A robot's arm needs a ring that turns with it, ends its swing and tells a switch where it is. Angles are about the shoulder axis, from straight up, with the arm hanging.

The arm swings 25 degrees back and 95 forward. The fixed stop is a steel post 8 mm thick, on a 37 mm radius, 16 degrees toward the front. An inductive switch sits on the same radius, 15 degrees toward the back; its face is 0.8 mm from the ring, and it should switch as the arm passes plumb. The arm offers a plastic boss 52 mm across and 3 mm long, with flats 49 mm apart at front and rear. The guard round it all is 86 mm inside. A fixed land, 54.4 to 60 mm across, faces the ring at 0.5 mm to keep it off the switch, and needs something to face all round.

A pushed arm drives the ring onto the stop with 860 N. 200 a year.

An inductive switch wants steel, and so does an 860 N stop. A flat ring does both jobs: 3 mm S235, laser cut, tumbled and zinc plated.

The outer radius is 42 mm, which covers the post's full width and clears the guard by 1 mm. The ring has a gap whose two ends meet the post. The swing is 120 degrees and the post takes up another 12.4 at its radius, so the gap spans 132.4 degrees: from 117.2 toward the front to 15.2 toward the back. Its rear end then lies over the switch when the arm hangs, and that edge is the home signal.

In the gap the ring continues as a hub of 30 mm radius, so the land always faces metal.

The opening follows the boss with 0.1 mm for glue. The flats set the angle, but they would also take the ring half a turn round or wrong side out: before it is glued, its gap must lie toward the front and run past the top. The round part of the joint carries 32 N m at about 3 MPa of shear.

The model, in CadQuery:

```python
"""Shoulder vane."""

import math
import cadquery as cq

BOND = 0.1  # glue line
SHEET = 3  # the ring's thickness
VANE_R = 42
VANE_HUB_R = 30
VANE_SEAT = (52, 44)
VANE_FLATS = 49
STOP_CIRCLE, STOP_ANGLE = 37, -16  # radius of the stop and the home switch; the stop's angle, degrees from the top toward the back
SHOULDER_RANGE = (-25, 95)  # between the vane's stops; the controller keeps 5 degrees off each
SPACER = (8, 5.3, 15)  # the stop's post: outside, bore, length


def sin(degrees):
    return math.sin(math.radians(degrees))


def cos(degrees):
    return math.cos(math.radians(degrees))


def polar(radius, *angles):
    return [(radius * cos(a), radius * sin(a)) for a in angles]


def double_d(grown):
    flats = cq.Workplane("XY").rect(VANE_FLATS + 2 * grown, 2 * VANE_R).extrude(SHEET)
    return cq.Workplane("XY").circle(VANE_SEAT[0] / 2 + grown).extrude(SHEET).intersect(flats)


STOP_HALF = math.degrees(math.asin(SPACER[0] / 2 / STOP_CIRCLE))
VANE_GAP = (STOP_ANGLE - STOP_HALF - SHOULDER_RANGE[1], STOP_ANGLE + STOP_HALF - SHOULDER_RANGE[0])  # its rear edge lies over the home switch when the arm hangs


def make_shoulder_vane():
    """It turns with the arm. It covers the home switch while the arm is behind the plumb line, and its gap's ends meet the stop.
    x is toward the back and y up; on the right arm it is turned over."""
    front, rear = (90 - angle for angle in VANE_GAP)
    gap = (
        cq.Workplane("XY")
        .polyline([(0, 0), *polar(2 * VANE_R, rear, (front + rear) / 2, front)])
        .close()
        .extrude(SHEET)
    )
    hub = cq.Workplane("XY").circle(VANE_HUB_R).extrude(SHEET)
    return (
        cq.Workplane("XY")
        .circle(VANE_R)
        .extrude(SHEET)
        .cut(gap)
        .union(hub)
        .cut(double_d(BOND))
    )


result = make_shoulder_vane()
```
